A motor's rotor has to drive three planets and show its angle to an encoder. This shaft does both; 400 a year.

Along z, from the drive's mounting face:
- carrier flange ends at 7.5;
- planets, 36 teeth, module 0.6, 20 degrees, at 8 to 13.5, centres on radius 16.2;
- bearings 8 x 16 x 5 at 16 to 21 and 32 to 37, inner rings about 10.5 across outside;
- aluminium rotor hub, bore 7.97, between them;
- encoder magnet 6 across and 3 thick, its far face at 40.5. Steel round the magnet would short its field.

The front bearing's housing has a 13.5 hole, and the shaft goes in through it, toothed end first. Speed is up to 2,900 rpm, and peak torque 1.5 Nm. The teeth run in grease.

The centre distance of 16.2 leaves 18 teeth for the sun: 0.6 x (18 + 36) / 2 = 16.2. Its tip is 12 across, so it passes the 13.5 hole.

A separate pinion would need a joint inside a 9.3 root, so I cut the teeth on the shaft itself. It is 42CrMo4, turned, hobbed, hardened and ground. Each mesh carries 1.5 / (3 x 0.0054) = 93 N.

The teeth run from z = 7.9 to 13.9, a little past the planets at both ends, with 0.4 left to the carrier. Their front ends are bevelled to find the mesh. Behind them the neck is 9.2, just under the root, so the hob runs out freely. It also forms the shoulder for the front bearing.

From there one journal of 8.006 runs to z = 38. It is a light press in both bearings and 0.036 tight in the hub. The torque stresses it to only 15 MPa.

The magnet sits in a pocket just 0.5 deep and stands proud of the steel.

The part in CadQuery (millimetres):

```python
"""Sun shaft. The rotor's shaft, with the sun cut on it and a pocket for the encoder's magnet"""

import math
import cadquery as cq

CHAMFER = 0.3
MODULE = 0.6
SUN_TEETH = 18
BACKLASH = 0.05
ROTOR_BEARING = (8, 16, 5)  # 688
JOURNAL_PRESS = 0.006
TOOTH_LEAD = 0.6
SUN_Z = 7.9
SUN_W = 6
SUN_NECK_D = 9.2
STACK_Z = 21
STACK_L = 11
ROTOR_BEARING_Z = (STACK_Z - ROTOR_BEARING[2], STACK_Z + STACK_L)
MAGNET, MAGNET_DEPTH, SHAFT_END = (6, 3), 0.5, 38  # magnetised across; it stands proud, since steel round it would short its field


def polar(r, degrees):
    return (r * math.cos(math.radians(degrees)), r * math.sin(math.radians(degrees)))


def turned(points):
    """A solid revolved about z, from (radius, z) corners."""
    return cq.Workplane("XZ").polyline(points).close().revolve(360, (0, 0, 0), (0, 1, 0))


def gear(teeth, z, width, tip=1.0, root=1.25, backlash=BACKLASH):
    """An involute gear of 20 degrees pressure angle, with a tooth on +x."""
    pitch, angle = MODULE * teeth / 2, math.radians(20)
    base, outer, inner = pitch * math.cos(angle), pitch + tip * MODULE, pitch - root * MODULE
    middle = (base + outer) / 2

    def involute(r):
        return math.tan(math.acos(base / r)) - math.acos(base / r)

    def half(r):
        return math.degrees((math.pi * MODULE / 2 - backlash) / (2 * pitch) + involute(pitch) - involute(max(r, base)))

    def at(r, way, tooth):
        return polar(r, tooth * 360 / teeth + way * half(r))

    outline = cq.Workplane("XY", origin=(0, 0, z)).moveTo(*at(inner, -1, 0))
    for k in range(teeth):
        outline = (
            outline.lineTo(*at(base, -1, k))
            .threePointArc(at(middle, -1, k), at(outer, -1, k))
            .threePointArc(at(outer, 0, k), at(outer, 1, k))
            .threePointArc(at(middle, 1, k), at(base, 1, k))
            .lineTo(*at(inner, 1, k))
            .threePointArc(at(inner, 0, k + 0.5), at(inner, -1, k + 1))
        )
    return outline.close().extrude(width)


C = CHAMFER
ROTOR_JOURNAL = (ROTOR_BEARING[0] + JOURNAL_PRESS) / 2


def gear_blank(teeth, z0, z1, lead):
    """Bevels the teeth's front ends, so that they find their mesh."""
    tip = MODULE * (teeth + 2) / 2
    return turned([(0, z0), (tip - lead, z0), (tip + 1, z0 + lead + 1), (tip + 1, z1), (0, z1)])


r, pocket = ROTOR_JOURNAL, MAGNET[0] / 2 + 0.05
sun = gear(SUN_TEETH, SUN_Z, SUN_W).intersect(gear_blank(SUN_TEETH, SUN_Z, SUN_Z + SUN_W, TOOTH_LEAD))
shaft = turned([
    (0, SUN_Z + SUN_W),
    (SUN_NECK_D / 2, SUN_Z + SUN_W),
    (SUN_NECK_D / 2, ROTOR_BEARING_Z[0]),
    (r, ROTOR_BEARING_Z[0]),
    (r, SHAFT_END - C),
    (r - C, SHAFT_END),
    (pocket, SHAFT_END),
    (pocket, SHAFT_END - MAGNET_DEPTH),
    (0, SHAFT_END - MAGNET_DEPTH),
])

result = sun.union(shaft)
```
